The left feeler of a cockroach robot is also one half of a touch switch. Its origin is where it leaves an insulating bush, 5 mm left of the robot's centreline; y is forward.

The bush will be bored to fit your wire and reaches back to y = -4.5. Behind it the feeler ends in a terminal with a 0.9 mm hole, between y = -4.55 and -6.55. Ahead, it passes through the middle of a metal tube with a 1.5 mm bore, whose mouth is at y = 16.5. Touching that mouth closes the switch, and 0.1 N at the tip must do it, from the side or from ahead.

The tip must meet a wall before the feet do, which reach 25 mm to the left of this axis, and before the nose at y = 22.7. It goes in from the front, must spring back after hard bending, and should look like an insect's. Ten a year.

To close the switch the wire must bend 0.5 mm at the tube's mouth. A 0.5 mm spring wire has EI = 583 N mm², and its tip is 44 mm ahead of the bush and 33 mm to the side. A push from the side closes it at about 0.055 N, and one from ahead at about 0.065 N. A 0.6 mm wire would need 0.10 to 0.12 N, which is too much.

The rear 24 mm is straight, so it slides in through tube and bush to the terminal. Just past the mouth a 2 mm bend turns it 41° outward. After 6 mm, a gentle 80 mm curve adds 22° and a 5 mm straight ends it. The tip lies well outside the feet and 22 mm ahead of the nose. The curved part droops 5° toward the floor.

Hard 301 wire, formed on the bender, springs back. It is tinned from root to contact and blackened beyond.

The part in OpenSCAD (millimetres):

```openscad
// Left feeler.

$fn = 96;

END_FLOAT = 0.05;
FACE_Y = 29.2;
FEELER_D = 0.5;
// how far it runs straight beyond FACE_Y; then straights and [radius, angle]
FEELER_STRAIGHT = 3.3;
FEELER_CURVE = [[2, 41], 6, [80, 22], 5];
FEELER_DROOP = 5;
FEELER_BUSH_L = 4;
FEELER_FLANGE_T = 0.5;
FEELER_POST_Y = 9.5;
FEELER_POST_D = 2;
FEELER_TUBE_Y = FEELER_POST_Y + FEELER_POST_D / 2 + END_FLOAT + FEELER_FLANGE_T;
FEELER_ROOT_Y = FEELER_TUBE_Y + FEELER_BUSH_L;

ARC_STEPS = 48;  // segments along each bend

// A centre line in the XY plane, as a list of [point, heading];
// a step is a straight or a [radius, angle], to the left if positive.
function flat_form(here, heading, steps, i = 0) =
    i == len(steps) ? [[here, heading]]
    : is_list(steps[i]) ?
        let (
            angle = steps[i][1],
            r = sign(angle) * steps[i][0],
            centre = here + r * [-sin(heading), cos(heading)],
            bend = [for (k = [0 : ARC_STEPS])
                let (way = heading + angle * k / ARC_STEPS)
                [centre + r * [sin(way), -cos(way)], way]]
        )
        concat(
            [for (k = [0 : ARC_STEPS - 1]) bend[k]],
            flat_form(bend[ARC_STEPS][0], heading + angle, steps, i + 1)
        )
    : concat(
        [[here, heading]],
        flat_form(here + steps[i] * [cos(heading), sin(heading)], heading, steps, i + 1)
    );

// A round wire of diameter d along a centre line.
module wire(path, d) {
    n = $fn;
    last = len(path) - 1;
    points = [
        for (station = path, j = [0 : n - 1])
            let (
                here = station[0],
                way = station[1],
                t = 360 * j / n,
                out = d / 2 * cos(t)
            )
            [here[0] - out * sin(way), here[1] + out * cos(way), d / 2 * sin(t)]
    ];
    sides = [
        for (i = [0 : last - 1], j = [0 : n - 1])
            let (k = (j + 1) % n)
            [i * n + j, (i + 1) * n + j, (i + 1) * n + k, i * n + k]
    ];
    start_cap = [for (j = [0 : n - 1]) j];
    end_cap = [for (j = [n - 1 : -1 : 0]) last * n + j];
    polyhedron(points, concat([start_cap], sides, [end_cap]), convexity = 4);
}

// From its post it runs straight ahead through its bush and its tube, and curves outward.
// The origin is where it leaves the bush.
module feeler(side) {
    curve = [for (step = FEELER_CURVE) is_list(step) ? [step[0], -side * step[1]] : step];
    tail_y = FEELER_POST_Y - FEELER_POST_D / 2;
    path = flat_form(
        [0, tail_y - FEELER_ROOT_Y], 90,
        concat([FACE_Y + FEELER_STRAIGHT - tail_y], curve)
    );
    rotate([0, -side * FEELER_DROOP, 0])
        wire(path, FEELER_D);
}

feeler(1);
```
